- Joins a levelling foot to the underside of a printer's side member.
- The member is 40 mm wide, with a flat underside. A T-slot with an 8.2 mm mouth runs along its middle and takes M5 nuts anywhere. Above the foot the slot is opened to 13 mm across, so a stud may rise 12 mm into it.
- The foot has an M12 stud. Its body ends 26 mm above the bench and its stud 61 mm. A lock nut, 6 high and 18 across flats, tightens from below.
- The member's underside stands 55 mm above the bench and must adjust 6 mm either way.
- On a poor bench two feet carry the machine: 350 N each. Pushing the machine puts 100 N sideways on a foot at bench level.
- Room along the member: 120 mm.
- 1200 a year, for indoor use.

The plate has to hold an M12 thread and pass its load into a slotted profile. The weight presses it against the member, so thickness follows from the thread. At the highest setting the stud's top is level with the member's underside, and a 12 mm plate still has thread over its full depth. At the lowest, plate and lock nut end 31 mm above the bench, 5 clear of the foot's body.

At the highest setting the sideways push gives 100 x 61 = 6.1 N m. Across the 26 mm width it levers about an edge 13 mm from the screws, which is roughly 235 N on each of two M5 screws. They stand 56 mm apart, which leaves 13 mm between their heads and the nut's corners for a spanner.

I cut it by laser from 6061 plate, 80 x 26 with 6 mm corners. All three holes are then drilled in a jig and the centre is tapped, because 5.5 mm screw holes are too narrow for a clean laser cut through 12 mm, and a cut edge is no base for a thread.

The model, in build123d:

```python
"""Foot plate."""

from build123d import *

FOOT_PLATE = (80, 26, 12)
FOOT_SCREWS = 56
Z = Vector(0, 0, 1)
BOTH = (-1, 1)
BELOW = (Align.CENTER, Align.CENTER, Align.MAX)


def at(point, axis=Z, across=None):
    """A place whose z points along axis and whose x along across."""
    return Plane(origin=point, z_dir=axis, x_dir=across).location


def drill(points, axis, d, depth):
    """Holes from points on a face that looks along axis."""
    with Locations(*[at(p, axis) for p in points]):
        Cylinder(d / 2, depth, align=BELOW, mode=Mode.SUBTRACT)


length, width, thick = FOOT_PLATE
with BuildPart() as plate:
    with BuildSketch():
        RectangleRounded(length, width, 6)
    extrude(amount=thick)
    drill([(0, 0, thick)], Z, 12, thick)
    drill([(s * FOOT_SCREWS / 2, 0, thick) for s in BOTH], Z, 5.5, thick)

result = plate.part
```
